- Carries a plastic roller between the two upturned ears of a spring-steel bracket.
- Ears: 0.8 mm thick, 10.0 mm apart inside. The near one has a 2.5 mm hole, the far one 1.9 mm. Each ear is rounded to 2.5 mm radius about its hole.
- Roller: bore 2.6 mm, hub 9.7 mm long. It must still spin after assembly.
- The ears are hardened and must not be drawn together when the axle is fixed.
- Load: 210 N across the axle, through the roller.
- Over everything, the axle may be 16 mm long at most, as it sets the width of the product.
- Used in sweaty hands; 100,000 a year.

Fixing a pin by upsetting its end would normally pull the ears in and jam the roller. The two hole sizes allow a shoulder. The 2.4 mm shank passes the near ear and the roller, then steps down to a 1.8 mm tenon, 0.8 mm long, in the far ear. The shoulder rests on that ear's inner face and keeps the 10.0 mm gap while the tail is set.

It is cold headed from 304 stainless wire, which is ductile enough for setting. The tenon carries half the load: 105 N / 2.54 mm² = 41 MPa in shear. With the load spread along the hub, the shank bends to about 230 MPa.

The head is 4.6 mm across, inside the ear's 5 mm outline, and 1.3 mm high. The tail is 3.0 x 0.8 mm. Together with the 11.6 mm over the ears, that makes 13.7 mm.

The part in CadQuery (millimetres):

```python
"""Roller axle."""

import math

import cadquery as cq

RIVET_HOLE = 2.5
LEAF_THICK = 0.8
EAR_BEND_R = 1.2
BASE_WIDTH = 7.6
EAR_GAP = BASE_WIDTH + 2 * EAR_BEND_R
RIVET_PLAY, TENON_HOLE = 0.1, 1.9
RIVET_D = RIVET_HOLE - RIVET_PLAY
ROLLER_AXLE = dict(d=RIVET_D, length=EAR_GAP + 2 * LEAF_THICK, head=(4.6, 1.3, 0.2), tail=(3, 0.8, 0.2), tenon=(TENON_HOLE - RIVET_PLAY, LEAF_THICK))


def dome_middle(size, seat, out):
    """Point halfway along the dome's arc, from its crown on the axis to its rim."""
    diameter, height, rim = size
    angle = 2 * math.atan2(height - rim, diameter / 2)
    radius = diameter / 2 / math.sin(angle)
    drop = radius * (1 - math.cos(angle / 2))
    return radius * math.sin(angle / 2), seat + out * (height - drop)


def rivet(d, length, head, tail, tenon):
    """Origin under the head, shank toward -Z."""
    return (
        cq.Workplane("XZ")
        .moveTo(0, head[1])
        .threePointArc(dome_middle(head, 0, 1), (head[0] / 2, head[2]))
        .lineTo(head[0] / 2, 0)
        .lineTo(d / 2, 0)
        .lineTo(d / 2, -length + tenon[1])
        .lineTo(tenon[0] / 2, -length + tenon[1])
        .lineTo(tenon[0] / 2, -length)
        .lineTo(tail[0] / 2, -length)
        .lineTo(tail[0] / 2, -length - tail[2])
        .threePointArc(dome_middle(tail, -length, -1), (0, -length - tail[1]))
        .close()
        .revolve(360, (0, 0, 0), (0, 1, 0))
    )


result = rivet(**ROLLER_AXLE)
```
